Two hooks hold a centrifuge's lid shut, and one cross shaft has to turn both together. The datum is mid-machine on the shaft's axis, x to the right, in mm.
- Bushes: bore 12.04, from x = 166 to 172 at both sides.
- Hooks: bore 12, with a 4 mm cross hole at x = ±161.5. They must stay within 1 degree of each other.
- Gear: bore 12, from x = 172.3 to 187, with a 4 mm cross hole at x = 176.65. It brings up to 3.6 N m and turns the shaft 45 degrees.
- A pull on the lid can put 400 N on one hook.
- If power fails, someone must turn the shaft from the left with a 5 mm hexagon key, through a hole in the side wall.
- The side walls are at x = ±233.

150 a year.

Free-cutting stainless 303 needs no coating that would change the fit. Bar is faced to 371 mm and ground centreless to 11.95 mm, one diameter all along. Hooks and gear slide on with 0.05 mm, and the bushes leave 0.09.

Three 4 mm cross holes take spring pins. They are drilled in one plane from one jig, so the hooks point the same way. At 3.6 N m a pin sees 300 N at each side of the shaft.

If the far hook took all the torque, the 338 mm from the gear would twist by 0.45 degrees. That is within the limit, so a thicker shaft is not needed.

The shaft ends 2 mm past the gear on the right and at x = -182 on the left. There a hexagon socket, 7 mm deep, is broached over a 5 mm pilot hole for the release key.

The part in CadQuery (millimetres):

```python
"""Lock shaft. It is drawn along z, which is the machine's x to the right; zero is mid-machine."""

import math
import cadquery as cq

LOCK_SHAFT_D = 11.95
LOCK_SHAFT_ENDS = (-182, 189)
HOOK_X = 161.5
GEAR_X, GEAR_HUB, CROSS_PIN = 181, (24, 8.7), 4
GEAR_PIN_X = GEAR_X - GEAR_HUB[1] / 2

LOCK_PINS, RELEASE_HEX, RELEASE_DEEP = (-HOOK_X, HOOK_X, GEAR_PIN_X), 5, 7

low, high = LOCK_SHAFT_ENDS
shaft = (
    cq.Workplane("XY", origin=(0, 0, low))
    .circle(LOCK_SHAFT_D / 2)
    .extrude(high - low)
    .edges("%CIRCLE")
    .chamfer(0.5)
)

cross_pins = (
    cq.Workplane("YZ", origin=(-6, 0, 0))
    .pushPoints([(0, z) for z in LOCK_PINS])
    .circle(CROSS_PIN / 2)
    .extrude(12)
)

release = (
    cq.Workplane("XY", origin=(0, 0, low))
    .circle(RELEASE_HEX / 2)
    .extrude(RELEASE_DEEP + 3)
)

# for an ISO 2936 key of 5 mm
key = (
    cq.Workplane("XY", origin=(0, 0, low))
    .polygon(6, (RELEASE_HEX + 2 * 0.03) / math.cos(math.pi / 6))
    .extrude(RELEASE_DEEP)
)

result = shaft.cut(cross_pins).cut(release).cut(key)
```
